High on a pallet truck, a sensor head has a bent shell of 2 mm steel (inside bend radius 4 mm) that needs a front wall to carry equipment on both faces; 150 a year. In x from the centre line and z from the floor (mm), the shell's outside runs through ±430, 1738; ±430, 2002; ±380, 2088; ±200, 2088 and ±118, 2022. Behind the wall, M4 screws hold a computer (2 kg) at x = ±106, z = 1890, and two network units at 134 and 246, z = 1860, and 149 and 251, z = 1960. A lamp board has its holes at x = -240 and -140, z = 1865 and 1935. In front, a plastic cover takes M4 screws at ±384, 1768 and ±396, 1985, and two light bars are screwed from behind at ±280, 1827 and ±337, 1998, with a lead midway. The head opens only from the rear.

The wall closes the shell's front and holds everything else in register, so it is one flat sheet, laser cut, with the holes for pressed-in parts drilled. It is 2 mm DC01, the shell's own thickness, which suits welding the two together.

Its outline follows the shell's inside with a gap of 0.1 mm, so the sheet locates itself in the bent shell before welding. The two inner corners near x = ±118, z = 2022 have a radius of 6.1 mm, because the shell's bend has 6 mm on that face; rounded to 10.1 mm, they would overlap the shell by 0.14 mm. The sheet ends up about 856 mm wide and 346 mm high.

A 2 mm sheet is too thin for a good M4 thread. Ten 5.4 mm holes therefore take clinch nuts, six for the units and four for the cover, and every screw can be driven from one side. Four 4.2 mm holes take pressed standoffs that keep the lamp board off the steel. The light bars have their own threads, so they get plain 4.5 mm holes, and an 8 mm hole between each pair passes the lead.

CAD program (build123d, mm):

```python
"""Head bulkhead."""

from math import atan2, degrees, radians, sin, tan
from build123d import *

RIGHT, LEFT, BACK, FORE, UP, DOWN = (1, 0, 0), (-1, 0, 0), (0, 1, 0), (0, -1, 0), (0, 0, 1), (0, 0, -1)
SIDES = (-1, 1)
CUT = Mode.SUBTRACT


def at(point, z_dir=UP, x_dir=None):
    """A place with its z along z_dir. As a screw's seat, the shank points against z_dir."""
    return Plane(point, x_dir=x_dir or (BACK if abs(Vector(z_dir).X) > 0.01 else RIGHT), z_dir=z_dir).location


def grid_of(xs, ys, z, z_dir=UP):
    return [at((x, y, z), z_dir) for x in xs for y in ys]


def each(places, seats):
    return [place * seat for place in places for seat in seats]


def both(half):
    """The right half of a symmetric line, and its mirror image."""
    return [*half, *[(-p[0], *p[1:]) for p in reversed(half)]]


CLEAR = {3: 3.4, 4: 4.5, 5: 5.5, 6: 6.6, 8: 9, 10: 11}  # ISO 273 medium
CLINCH = {4: (5.4, 7.9, 2), 5: (6.4, 8.7, 2), 6: (8.7, 11, 4)}
WELD_GAP = 0.2
SKIRT_T = 8
CHASSIS_Y = 310
WALL_Y = CHASSIS_Y - SKIRT_T
MOUNT_T = 6
HEAD_W = 430
HEAD_LOW = 1738
HEAD_TOP = 2088
HEAD_Y = 120
WELL_Z = 2022
HEAD_LINE = both([(HEAD_W, HEAD_LOW), (HEAD_W, 2002), (380, HEAD_TOP), (200, HEAD_TOP), (118, WELL_Z)])
SHELL_T = 2
SHELL_R = 4  # inside its bends
FASCIA_DEEP = 22
FASCIA = at((0, HEAD_Y, 0), FORE)  # x across, y up, z forward
FASCIA_SEATS = [at((s * x, z, FASCIA_DEEP)) for s in SIDES for x, z in ((384, 1768), (396, 1985))]
STRIP_ENDS = ((259, 1762), (358, 2063))
STRIP_SLOPE = degrees(atan2(STRIP_ENDS[1][0] - STRIP_ENDS[0][0], STRIP_ENDS[1][1] - STRIP_ENDS[0][1]))
STRIPS = [Pos(s * (STRIP_ENDS[0][0] + STRIP_ENDS[1][0]) / 2, (STRIP_ENDS[0][1] + STRIP_ENDS[1][1]) / 2, 0) * Rot(0, 0, 90 - s * STRIP_SLOPE) for s in SIDES]
STRIP_SEATS = grid_of((-90, 90), (0,), -SHELL_T, DOWN)
LEAD_HOLE_D = 12
UNITS = {
    "Traction drive": (at((-72, WALL_Y - MOUNT_T, 662), FORE), 150, 120, 50),
    "Steering drive": (at((92, WALL_Y - MOUNT_T, 675), FORE), 110, 75, 35),
    "Safety controller": (at((240, WALL_Y - MOUNT_T, 665), FORE), 130, 100, 60),
    "Main contactor": (at((-165, WALL_Y - MOUNT_T, 560), FORE), 56, 60, 50),
    "Fuse holder": (at((-241, WALL_Y, 788), FORE), 166, 64, 25),
    "DC converter": (at((92, WALL_Y - MOUNT_T, 598), FORE), 110, 70, 30),
    "IO module": (at((240, WALL_Y - MOUNT_T, 560), FORE), 130, 80, 40),
    "Computer": (at((0, HEAD_Y + SHELL_T, 1890), BACK, LEFT), 200, 140, 60),
    "Ethernet switch": (at((190, HEAD_Y + SHELL_T, 1860), BACK, LEFT), 100, 70, 30),
    "Wireless client": (at((200, HEAD_Y + SHELL_T, 1960), BACK, LEFT), 90, 60, 30),
}
UNIT_EAR = 12
UNIT_BASE = 3
BOARD_T = 1.6
BOARD_LIFT = 8
BOARD = at((-190, HEAD_Y + SHELL_T + BOARD_LIFT, 1900), BACK, LEFT)
BOARD_SEATS = grid_of((-50, 50), (-35, 35), BOARD_T)


def unit_seats(name):
    return grid_of([s * (UNITS[name][1] + UNIT_EAR) / 2 for s in SIDES], (0,), UNIT_BASE)


def across(y):
    return Plane.XZ.offset(-y)


def closed(turns, plane):
    """A face bounded by arcs (start, middle, end) and the lines between them."""
    with BuildSketch(plane) as sketch:
        with BuildLine():
            for (start, middle, end), (following, _, _) in zip(turns, turns[1:] + turns[:1]):
                if (end - start).length > 1e-6:
                    ThreePointArc(start, middle, end)
                if (following - end).length > 1e-6:
                    Line(end, following)
        make_face()
    return sketch.sketch


def outline(points, plane=Plane.XY):
    """A polygon; a third number rounds that corner."""
    corners, turns = [Vector(*p[:2]) for p in points], []
    for k, (point, c) in enumerate(zip(points, corners)):
        a, b = (corners[k - 1] - c).normalized(), (corners[(k + 1) % len(corners)] - c).normalized()
        r, half = point[2] if len(point) > 2 else 0, radians(a.get_angle(b)) / 2
        turns.append((c + a * (r / tan(half)), c + (a + b).normalized() * (r / sin(half) - r), c + b * (r / tan(half))) if r else (c, c, c))
    return closed(turns, plane)


def shifted(points, by, loop=False):
    """The line that runs by so much to the left of points."""
    corners = [Vector(*p[:2]) for p in points]
    normals = [Vector(a.Y - b.Y, b.X - a.X).normalized() for a, b in zip(corners, corners[1:] + corners[:1])]
    pairs = zip(normals[-1:] + normals[:-1], normals) if loop else zip(normals[:1] + normals[:-1], normals[:-1] + normals[-2:-1])
    return [tuple(c + (m + n) * (by / (1 + m.dot(n))))[:2] for c, (m, n) in zip(corners, pairs)]


def plate(points, t, plane=Plane.XY, mode=Mode.ADD):
    extrude(outline(points, plane), t, dir=plane.z_dir, mode=mode)


def rounds(d, zs, places=(Location(),), mode=Mode.ADD):
    with Locations(*places), Locations((0, 0, sum(zs) / 2)):
        Cylinder(d / 2, zs[1] - zs[0], mode=mode)


def drill(seats, d, deep):
    rounds(d, (-deep, 0), seats, CUT)


def head_outline(inset, r):
    return [(*q, max(r + (inset if abs(q[0]) < 150 else -inset), 0)) for q in shifted(HEAD_LINE, inset, loop=True)]


with BuildPart() as p:
    inset = SHELL_T + WELD_GAP / 2
    # the well's two corners run concentric with the shell's bends
    line = [(x, z, SHELL_R + inset if abs(x) < 150 else r) for x, z, r in head_outline(inset, 8)]
    plate(line, SHELL_T, across(HEAD_Y + SHELL_T))
    drill(each([FASCIA], FASCIA_SEATS), CLINCH[4][0], 30)
    drill(each([FASCIA], each(STRIPS, STRIP_SEATS)), CLEAR[4], SHELL_T)
    drill(each([FASCIA], STRIPS), LEAD_HOLE_D - 4, SHELL_T)
    drill([seat for name, unit in UNITS.items() for seat in each(unit[:1], unit_seats(name))], CLINCH[4][0], 10)
    drill(each([BOARD], BOARD_SEATS), 4.2, 20)

result = p.part
```
